Background: a toy's driven wheels are hard plastic and would spin on a smooth floor. Each gets a tyre.

Requirements:
- Rim: 21 mm across and 6 wide. A ridge in the middle stands 0.5 high; it is 2 wide at its foot and 1.4 at its top.
- The axle runs 13 mm above the floor, and the toy must stand level.
- The wheel passes through a slot 7 wide.
- Drive force at the floor: up to 5 N. The tyre must not creep round or walk off the rim, also when the toy is pushed sideways.
- Pressed load: 37 N for a short time.
- Fitted by hand, without glue.
- Indoor floors; it must not mark them.
- 200,000 a year, two to each toy.

Grip on the floor and grip on the rim both call for a soft, elastic ring. TPE gives both, and it is injection moulded like any plastic, with no curing step.

The bore is made 3% smaller than the rim, 20.4 mm against 21, so the tyre sits stretched and holds by friction. A groove in the bore matches the rim's ridge and stops the tyre walking sideways. At 0.5 mm deep it is shallow enough for the soft ring to be stripped off the mould's core and to be stretched over the rim by hand.

The outside is moulded at 25.5 mm, for an axle at 13 mm. The stretch adds about 0.25 mm to the radius, which brings the outside to 26 mm on the rim. Moulded at 26 mm, the tyre would carry the axle at 13.25 mm, and the toy would stand 0.25 mm too high on its driven wheels. The toy's level still has to be checked with the tyres on. The tread is 6 mm wide, as wide as the rim, and leaves 0.5 mm on either side in the slot. Chamfers of 0.8 mm on both outer edges let the wheel scrub round more easily when it turns on the spot.

The part in CadQuery (millimetres):

```python
"""Tyre."""

import cadquery as cq

TYRE_STRETCH = 0.03
TYRE_D = 25.5  # as moulded; the stretch over the rim brings it to 26
WHEEL_W = 6
RIM_D = 21
RIM_RIDGE = 0.5

r, w, seat = TYRE_D / 2, WHEEL_W / 2, RIM_D / 2 * (1 - TYRE_STRETCH)
tyre = (
    cq.Workplane("YZ")
    .polyline([
        (seat, -w), (r - 0.8, -w), (r, 0.8 - w), (r, w - 0.8), (r - 0.8, w), (seat, w),
        (seat, 1), (seat + RIM_RIDGE, 0.7), (seat + RIM_RIDGE, -0.7), (seat, -1),
    ])
    .close()
    .revolve(360, (0, 0, 0), (0, 1, 0))
)

result = tyre
```
